Outer arm of a cargo drone, for the two positions whose rotors turn the opposite way. Distances are from its inner end, in mm.

- Outside section, fixed by the fittings: octagon 48 wide, 50 high, corners cut 17 across and 10 down, edges rounded to 4.
- Inner end: slides over a guide 43.7 x 45.7, 30 long. A band grips the first 27. Two 4 mm studs enter at 9, above and below.
- A 2.5 mm key pin stands on the guide's top at 3, 3.5 to the right looking outward. On the other arms it is on the left; they must not interchange.
- Outer end at 305: a motor fitting covers the last 20.
- Two speed controllers lie inside, from 187 to 257, and need air.
- A lamp strip sits underneath from 145 to 255; its lead comes through at 149.
- Load: 120 N upward at 339. The rotors hover at 40 to 45 turns a second with 1.1 kg at the tip, so it must be stiff sideways.
- 200 a year.

With the outside fixed, the wall settles stiffness and mass. I make it 2 mm on the flats, which lie farthest from the middle and stiffen most, and 1.4 mm on the bevels. The inside then also clears the guide.

At the band's edge the thrust gives 120 N x 0.312 m = 37 N m. With about 80,000 mm⁴ that is 12 MPa, so stiffness rules, and a tap test must confirm it.

The air slots would cut the fibres of a carbon tube, so this is 6061 profile, sawn to 305 mm and milled. Each side wall has 22 slanted slots, 3 x 16 mm, in two rows. They sit near mid-height, where upward bending stresses the wall least, and keep 8 mm of metal between neighbours in a row and nearly 3 mm between the rows. Sideways, though, these walls lie farthest from the middle, and there the slots do cost stiffness. So the tap test is made sideways too, on a slotted arm with its 1.1 kg at the tip, which must ring well above 45 Hz.

A notch 3 wide and 5 deep, 3.5 mm right of the middle, takes the key pin; on a left-hand pin the boom won't seat. Two 4.5 mm holes pass the studs, and a 4 mm hole the lamp lead.

CAD program (build123d, mm):

```python
"""Counter boom. For the two arms whose rotors turn the other way."""

import math
from build123d import *

M4 = 4.5
BOOM_H, BOOM_R, BOOM_WALL = 50, 4, 2
BOOM_W, BOOM_BEVEL, BEVEL_WALL = 48, (17, 10), 1.4  # an arm is wide, to be stiff sideways
OUTRIGGER_W, OUTRIGGER_CUT = 30, 8
ARM_TUBE, SIDE_TUBE = (BOOM_W, *BOOM_BEVEL), (OUTRIGGER_W, OUTRIGGER_CUT, OUTRIGGER_CUT)
STUB_FROM = 198
ARM_JOINT = 361
BOOM_TO = 666
KNOB_AT = 9
SHOULDER = 2
KEY_AT = (3, 3.5)
KEY_NOTCH = (5, 3)
VENT_FROM, VENT_PITCH, VENTS, VENT_W, VENT_L, VENT_Z = 452, 15.5, 11, 3, 16, 7.5
LAMP_HOLE = 510
SIDE_JOINT = 250
OUTRIGGER_TO = 374
DOWN = Rot(180, 0, 0)
HIGH = (Align.CENTER, Align.CENTER, Align.MAX)
BOTH = (-1, 1)


def boom_outline(tube, grow=0.0, more=0.0, radius=None):
    """The outline of an arm's or an outrigger's tube, grown all round, and on its bevels by so much more."""
    width, across, down = tube
    slope, y, z = math.atan2(down, across), width / 2 + grow, BOOM_H / 2 + grow
    top = width / 2 - across + grow * math.tan(slope / 2) + more / math.sin(slope)
    side = BOOM_H / 2 - down + grow * math.tan(math.pi / 4 - slope / 2) + more / math.cos(slope)
    half = [(top, -z), (y, -side), (y, side), (top, z)]
    return rounded_polygon(half + [(-a, -b) for a, b in half], radius or BOOM_R + grow)


def boom_section(tube, grow=0.0, more=0.0):
    """That outline across x."""
    return Plane.YZ * boom_outline(tube, grow, more)


def rounded_polygon(points, radius):
    with BuildSketch() as outline:
        with BuildLine():
            Polyline(*points, close=True)
        make_face()
        fillet(outline.vertices(), radius)
    return outline.sketch if outline.sketch.face().normal_at().Z > 0 else Sketch([-outline.sketch.face()])


def drill(d, depth, *places):
    """Holes from each place down its -z."""
    with Locations(*places):
        Cylinder(d / 2, depth, align=HIGH, mode=Mode.SUBTRACT)


def make_stub(tube=ARM_TUBE, length=ARM_JOINT - SHOULDER - STUB_FROM, bevel_wall=BOOM_WALL):
    with BuildPart() as stub:
        extrude(boom_section(tube), length)
        extrude(boom_section(tube, -BOOM_WALL, BOOM_WALL - bevel_wall), length, mode=Mode.SUBTRACT)
    return stub.part


def make_outrigger(tube=SIDE_TUBE, length=OUTRIGGER_TO - SIDE_JOINT, bevel_wall=BOOM_WALL, hand=1):
    """The notch in its top takes the guide's key pin, on the side that hand gives."""
    with BuildPart() as outrigger:
        add(make_stub(tube, length, bevel_wall))
        drill(M4, BOOM_H, Pos(KNOB_AT, 0, BOOM_H / 2))
        with BuildSketch():
            with Locations((0, hand * KEY_AT[1])):
                SlotOverall(2 * KEY_NOTCH[0], KEY_NOTCH[1])
        extrude(amount=BOOM_H, mode=Mode.SUBTRACT)
    return outrigger.part


hand = -1

with BuildPart() as boom:
    add(make_outrigger(ARM_TUBE, BOOM_TO - ARM_JOINT, BEVEL_WALL, hand))
    with BuildSketch(Plane.XZ):  # chevron vents, beside the speed controllers and inboard of them
        for i in BOTH:
            with Locations(*[(VENT_FROM - ARM_JOINT + k * VENT_PITCH, i * VENT_Z) for k in range(VENTS)]):
                SlotOverall(VENT_L, VENT_W, rotation=45 * i)
    extrude(amount=BOOM_W, both=True, mode=Mode.SUBTRACT)
    drill(4, 2 * BOOM_WALL, Pos(LAMP_HOLE - ARM_JOINT, 0, -BOOM_H / 2) * DOWN)  # lamp lead

result = boom.part
```
